- Endless track for one corner of a 1.2 kg toy crawler. It must grip rock, sand and carpet, and stay on when the truck is steered.
- Datum: the drive hub's axis; x along the track, y up; mm.
- Sprocket: acetal, on the datum, 18 teeth, radius 23.5, 9.8 wide; it drives from inside.
- Wheels: radius 10.2, in pairs at (±54, -16), (±28, -38.5) and (0, -38.5). Each pair leaves a gap 14.6 wide in the middle, and its outer faces are 32 apart.
- A frame fills that gap up to 5.8 inside the wheels' rims.
- There is no tensioner. The belt is fitted by hand.
- Pull: 14 N at motor stall, all on one belt. Speed 0.66 m/s.
- Room: 40 wide.
- 200,000 a year.

With no tensioner, the belt must be its own spring. TPE does that and grips well. Its inner path is moulded 0.7 mm inside the wheels and sprocket, so fitting stretches it by 2π × 0.7 = 4.4 mm, about 1.4 %.

The band is 35 mm wide and only 1.3 thick, so it bends easily between its 38 ribs. At stall it carries 14 / (35 × 1.3) = 0.3 MPa. The ribs are 2.2 mm high, with studs 1.5 higher in rows of four and three by turns, so that the inner studs of neighbouring ribs are staggered.

One row of lugs inside does two jobs. They mesh with the sprocket and, at 13.2 mm wide, run between the wheel pairs with 0.7 mm to spare each side. They are 4 mm high, 1.8 clear of the frame. Their 11° flanks are shallow enough for friction to keep them in the teeth.

It is moulded in its running shape, which makes it settle slightly in one position.

CAD program (build123d, mm):

```python
"""Track belt."""

import math
from build123d import *

HUB_Z = 53
BELT_W, BAND, RIB_H, RIB_W, STUD_H, RIBS = 35, 1.3, 2.2, 4.2, 1.5, 38  # the band is a thin hinge between the ribs, so its moulded corners run round easily
STUD_ROWS = ((-14.5, -6, 6, 14.5), (-15, 0, 15))
LUG_H, LUG_ROOT, LUG_TIP, LUG_W = 4, 4, 2.2, 13.2  # drive and guide lugs inside the belt; their 11 degree flanks hold in the sprocket by friction
SPROCKET_R = 22.8
ROLLER_R = 9.5
IDLER, ROLLER_PITCH = (54, -16), 28
ROLLER_Y = ROLLER_R + BAND + RIB_H + STUD_H - HUB_Z
ROLLERS = [IDLER, (ROLLER_PITCH, ROLLER_Y), (0, ROLLER_Y), (-ROLLER_PITCH, ROLLER_Y), (-IDLER[0], IDLER[1])]
CUT = Mode.SUBTRACT


def polar(r, angle, centre=(0, 0)):
    return centre[0] + r * math.cos(math.radians(angle)), centre[1] + r * math.sin(math.radians(angle))


def heading(a, b):
    """The direction from a to b in plan, in degrees."""
    return math.degrees(math.atan2(b[1] - a[1], b[0] - a[0]))


def shape(points, r=0):
    with BuildSketch() as sketch:
        area = sum(a[0] * b[1] - a[1] * b[0] for a, b in zip(points, [*points[1:], points[0]]))
        Polygon(*(points if area > 0 else points[::-1]), align=None)
        if r:
            fillet(sketch.vertices(), r)
    return sketch.sketch


def wrap(circles):
    """The taut path, clockwise, round circles of (centre, radius): for each, the angles at which it arrives and leaves."""
    ways = [heading(a, b) + 90 - math.degrees(math.asin((ra - rb) / math.dist(a, b))) for (a, ra), (b, rb) in zip(circles, [*circles[1:], circles[0]])]
    return [(centre, r, ways[k - 1], ways[k - 1] - (ways[k - 1] - ways[k]) % 360) for k, (centre, r) in enumerate(circles)]


def wrapped(circles, more=0):
    with BuildSketch() as sketch:
        with BuildLine():
            path = wrap(circles)
            for (centre, r, start, end), (after, r_after, next_start, _) in zip(path, [*path[1:], path[0]]):
                ThreePointArc(*(polar(r + more, a, centre) for a in (start, (start + end) / 2, end)))
                Line(polar(r + more, end, centre), polar(r_after + more, next_start, after))
        make_face()
    face = sketch.face()
    return face if face.normal_at().Z > 0 else -face


BELT_PATH = [((0, 0), SPROCKET_R), *((ROLLERS[k], ROLLER_R) for k in (0, 1, 3, 4))]


def belt_stations():
    """A place on the belt's inner face for each rib, y pointing out, evenly spaced along the middle of the band from the top of the sprocket."""
    path, legs = wrap(BELT_PATH), []
    for (centre, r, start, end), (after, r_after, _, _) in zip(path, [*path[1:], path[0]]):
        legs.append((math.radians(start - end) * (r + BAND / 2), centre, r, start, end, None))
        legs.append((math.dist(polar(r, end, centre), polar(r_after, end, after)), centre, r, end, end, end - 90))
    whole = sum(leg[0] for leg in legs)
    for k in range(RIBS):
        s = (legs[0][0] / 2 + k * whole / RIBS) % whole
        for length, centre, r, start, end, onward in legs:
            if s <= length:
                angle = start + (end - start) * s / length
                point = polar(r, angle, centre)
                yield Pos(*(point if onward is None else polar(s, onward, point))) * Rot(0, 0, angle - 90)
                break
            s -= length


stations = list(belt_stations())
rib = shape([(-RIB_W / 2, 1), (RIB_W / 2, 1), (RIB_W / 2 - 0.5, BAND + RIB_H), (0.5 - RIB_W / 2, BAND + RIB_H)])
lug = shape([(-LUG_ROOT / 2, 0.6), (-LUG_TIP / 2, -LUG_H), (LUG_TIP / 2, -LUG_H), (LUG_ROOT / 2, 0.6)])
studs = [place * Solid.make_cone(1.4, 0.9, STUD_H + 0.2, Plane((0, BAND + RIB_H - 0.2, z), z_dir=(0, 1, 0))) for k, place in enumerate(stations) for z in STUD_ROWS[k % 2]]
with BuildPart() as belt:
    with BuildSketch():
        add([wrapped(BELT_PATH, BAND), *(place * rib for place in stations)])
        add(wrapped(BELT_PATH), mode=CUT)
    extrude(amount=BELT_W / 2, both=True)
    with BuildSketch():
        add([place * lug for place in stations])
    extrude(amount=LUG_W / 2, both=True)
    add(studs)

result = belt.part
```
